This cap closes the rear of an actuator and houses its drive electronics, which need cooling. Datum: the plate ahead of it, 92 mm across with a 69.94 mm pilot 2 mm long; distances run to the rear.

M3 × 50 screws, on a 77 mm circle at 60°, 180° and 300°, must reach 13 mm ahead of the datum. A brake fills the middle to 22 mm, and the shaft's end with the encoder magnet reaches 27.5 mm.

The round circuit board is 67 mm across, with its rear face at 31 mm and M3 holes on a 60 mm circle at the same angles. Behind it, to 47 mm, stand two RJ45 sockets, 14 × 16.5 mm, at (2, ±21), and an M12 power socket at (−17, 0), whose 14 mm base is 6 mm high. The power plug's nut needs 18 mm.

The motor housing ahead is extruded, 92 mm across with 60 ribs. We need 240 caps a year.

The motor housing's ribbed section already has the right diameter and cooling surface, so the cap is a 47 mm length of the same 6063-T6 extrusion. It needs no tool of its own, and the sockets end level with its rear face.

A 70 mm bore runs in to 31 mm, where the board lies on three lobes left standing for its screws. Behind the board the room is milled out to a 3 mm end wall. Two windows, 15 × 17.5 mm, open to the RJ45 sockets.

Round the power socket a 23 mm boss stays. It holds the socket's base in a 14.2 mm seat, and an 18 mm well, 10 mm deep, takes the plug's nut.

The tie screws' heads sit 10 mm deep in the end: 37 mm of cap plus 13 mm ahead makes their 50 mm. Seven slots, 2.6 mm wide, let air out at the rim. The end tapers to 72 mm.

The model, in FreeCAD:

```python
"""End cap. z runs forward along the actuator: the brief's datum is at z = -348, the cap's rear face at z = -395."""

import math
import FreeCAD as App
import Part
from FreeCAD import Vector

LEAD_IN = 0.5
CLEAR = {3: 3.4, 4: 4.5, 5: 5.5, 6: 6.6, 8: 9, 10: 10.5}
PITCH = {3: 0.5, 4: 0.7, 5: 0.8, 6: 1, 8: 1.25, 10: 1.5}
SHORT_THREAD = 7
MOTOR_D = 92
BAND_TO = -348
TAPER_FROM = -373
CAP_END = -395
CAP_END_D = 72
CAP_EDGE = 5
RIBS, RIB_DEPTH = 60, 2.2
TIE_PCD, TIE_ANGLES, TIE_SEAT, TIE_BORE = 77, (60, 180, 300), -385, 6
CAP_VENTS, CAP_VENT_PITCH, CAP_VENT_W, CAP_VENT_X, CAP_VENT_DEPTH = 7, 5, 2.6, 29, 12
RJ45, RJ45_AT, POWER_WELL_D, POWER_SOCKET_X = (14, 16.5, 16), (2, 21), 18, -17
STATOR_D = 70
BOARD_Z = CAP_END + RJ45[2]
BOARD_PCD = 60
CAP_WALL = 3
LOBE_R = 5
POWER_BASE = (14, 6)
POWER_BOSS_D = 23
POWER_BOSS_Z = BOARD_Z - 3
Z = Vector(0, 0, 1)


def sin(a):
    return math.sin(math.radians(a))


def cos(a):
    return math.cos(math.radians(a))


def tan(a):
    return math.tan(math.radians(a))


def polar(r, angles):
    return [(r * cos(a), r * sin(a)) for a in angles]


def turned_by(point, a):
    return point[0] * cos(a) - point[1] * sin(a), point[0] * sin(a) + point[1] * cos(a)


def half_section(profile):
    """A face in the XZ plane from (r, z) points; (r, z, radius) is reached by a clockwise arc."""
    edges = []
    for p, q in zip(profile, profile[1:] + profile[:1]):
        a, b = Vector(p[0], 0, p[1]), Vector(q[0], 0, q[1])
        if len(q) == 3:
            chord = b - a
            rise = q[2] - math.sqrt(q[2] ** 2 - (chord.Length / 2) ** 2)
            middle = (a + b) * 0.5 + Vector(-chord.z, 0, chord.x) * (rise / chord.Length)
            edges.append(Part.Arc(a, middle, b).toShape())
        else:
            edges.append(Part.LineSegment(a, b).toShape())
    return Part.Face(Part.Wire(edges))


def tapped(d, depth, pitch=None):
    """A blind tapped hole into -z: thread to depth, the tap drill three pitches further."""
    pitch = pitch or PITCH[d]
    core, floor = (d - pitch) / 2, -depth - 3 * pitch
    section = half_section([(0, 1), (d / 2, 1), (d / 2, -depth), (core, -depth), (core, floor), (0, floor - core * tan(20))])
    return section.revolve(Vector(0, 0, 0), Z, 360)


def slot(length, width, height):
    """A round-ended slot along x, centred on the origin and rising from z = 0"""
    x, h = (length - width) / 2, width / 2
    edges = [
        Part.LineSegment(Vector(-x, -h, 0), Vector(x, -h, 0)),
        Part.Arc(Vector(x, -h, 0), Vector(x + h, 0, 0), Vector(x, h, 0)),
        Part.LineSegment(Vector(x, h, 0), Vector(-x, h, 0)),
        Part.Arc(Vector(-x, h, 0), Vector(-x - h, 0, 0), Vector(-x, -h, 0))]
    return Part.Face(Part.Wire([e.toShape() for e in edges])).extrude(Vector(0, 0, height))


TIES = polar(TIE_PCD / 2, TIE_ANGLES)
BOARD_SCREWS = polar(BOARD_PCD / 2, TIE_ANGLES)


def ribbed_outline():
    """The extruded section that motor housing and end cap are cut from."""
    pitch, crest, root = 360 / RIBS, MOTOR_D / 2, MOTOR_D / 2 - RIB_DEPTH
    return [turned_by((r, 0), (k + share) * pitch) for k in range(RIBS) for r, share in ((root, -0.36), (crest, -0.2), (crest, 0.2), (root, 0.36))]


CAP_PROFILE = [
    (STATOR_D / 2, BAND_TO - LEAD_IN), (STATOR_D / 2 + LEAD_IN, BAND_TO), (MOTOR_D / 2 + 0.4, BAND_TO), (MOTOR_D / 2 + 0.4, TAPER_FROM),
    (CAP_END_D / 2 + CAP_EDGE, CAP_END + CAP_EDGE - 1), (CAP_END_D / 2, CAP_END, CAP_EDGE + 0.2),
    (0, CAP_END), (0, BOARD_Z), (STATOR_D / 2, BOARD_Z)]
CAP_ROOM_D, CAP_ROOM_R = STATOR_D - 1, 4.2


def cap_room(boss=False):
    """The room under the board, between the three lobes that carry it and, lower down, round the power socket's boss"""
    rim_r = CAP_ROOM_D / 2
    inner = rim_r - CAP_ROOM_R  # the corner fillets' centres lie on this radius
    noses, spans = [], []

    def flipped(v):
        return Vector(v.x, -v.y, 0)

    for a in TIE_ANGLES:
        # each obstacle is drawn on +x, then turned to its angle
        if boss and a == 180:
            x, h = -POWER_SOCKET_X, POWER_BOSS_D / 2
            cy = h + CAP_ROOM_R
            centre = Vector(math.sqrt(inner ** 2 - cy ** 2), cy, 0)
            foot = Vector(centre.x, h, 0)
            side = Vector(x, h, 0)
            nose = [
                Part.LineSegment(flipped(foot), flipped(side)),
                Part.Arc(flipped(side), Vector(x - h, 0, 0), side),
                Part.LineSegment(side, foot)]
        else:
            x = BOARD_PCD / 2 + 1
            cx = (inner ** 2 + x ** 2 - (LOBE_R + CAP_ROOM_R) ** 2) / (2 * x)
            centre = Vector(cx, math.sqrt(inner ** 2 - cx ** 2), 0)
            lobe = Vector(x, 0, 0)
            foot = lobe + (centre - lobe) * (LOBE_R / (LOBE_R + CAP_ROOM_R))
            nose = [Part.Arc(flipped(foot), Vector(x - LOBE_R, 0, 0), foot)]
        rim = centre * (rim_r / inner)
        outward = (foot + rim) * 0.5 - centre
        middle = centre + outward * (CAP_ROOM_R / outward.Length)
        nose = [Part.Arc(flipped(rim), flipped(middle), flipped(foot))] + nose + [Part.Arc(foot, middle, rim)]
        noses.append([e.toShape().rotated(Vector(0, 0, 0), Z, a) for e in nose])
        half = math.degrees(math.atan2(centre.y, centre.x))
        spans.append((a - half, a + half))

    edges = []
    for nose, (_, start), (end, _) in zip(noses, spans, spans[1:] + spans[:1]):
        if end < start:
            end += 360
        points = [Vector(x, y, 0) for x, y in polar(rim_r, (start, (start + end) / 2, end))]
        edges += nose + [Part.Arc(*points).toShape()]
    return Part.Face(Part.Wire(edges))


CAP_VENT_Y = [(k - (CAP_VENTS - 1) / 2) * CAP_VENT_PITCH for k in range(CAP_VENTS)]
RJ45_PLACES = [(RJ45_AT[0], s * RJ45_AT[1]) for s in (-1, 1)]


def cap_windows():
    windows = []
    width, length = RJ45[0] + 1, RJ45[1] + 1
    for x, y in RJ45_PLACES:
        box = Part.makeBox(width, length, CAP_WALL, Vector(x - width / 2, y - length / 2, CAP_END))
        corners = [e for e in box.Edges if e.BoundBox.ZLength > CAP_WALL / 2]
        windows.append(box.makeFillet(1.6, corners))
    return windows


POWER_WELL_DEPTH, POWER_SEAT_D = BOARD_Z - POWER_BASE[1] - CAP_END, POWER_BASE[0] + 0.2  # the well takes the plug's coupling nut

outline = [Vector(x, y, CAP_END) for x, y in ribbed_outline()]
cap = Part.Face(Part.makePolygon(outline + outline[:1])).extrude(Vector(0, 0, BAND_TO - CAP_END))
cap = cap.common(half_section(CAP_PROFILE).revolve(Vector(0, 0, 0), Z, 360))

for boss, floor in ((False, POWER_BOSS_Z), (True, CAP_END + CAP_WALL)):
    room = cap_room(boss).translated(Vector(0, 0, floor))
    cap = cap.cut(room.extrude(Vector(0, 0, BOARD_Z - floor)))

for window in cap_windows():
    cap = cap.cut(window)

power_at = Vector(POWER_SOCKET_X, 0, CAP_END)
cap = cap.cut(Part.makeCylinder(POWER_SEAT_D / 2, BOARD_Z - CAP_END, power_at))
cap = cap.cut(Part.makeCylinder(POWER_WELL_D / 2, POWER_WELL_DEPTH, power_at))

for y in CAP_VENT_Y:
    cap = cap.cut(slot(30, CAP_VENT_W, CAP_VENT_DEPTH).translated(Vector(CAP_VENT_X + 15, y, CAP_END)))

for a in TIE_ANGLES:
    seat = slot(3 * TIE_BORE, TIE_BORE, TIE_SEAT - CAP_END).translated(Vector(TIE_PCD / 2 + TIE_BORE, 0, CAP_END))
    cap = cap.cut(seat.rotated(Vector(0, 0, 0), Z, a))

for x, y in TIES:
    cap = cap.cut(Part.makeCylinder(CLEAR[3] / 2, BAND_TO - CAP_END + 2, Vector(x, y, CAP_END - 1)))

for x, y in BOARD_SCREWS:
    cap = cap.cut(tapped(3, SHORT_THREAD).translated(Vector(x, y, BOARD_Z)))

result = cap.removeSplitter()
Part.show(result)
```
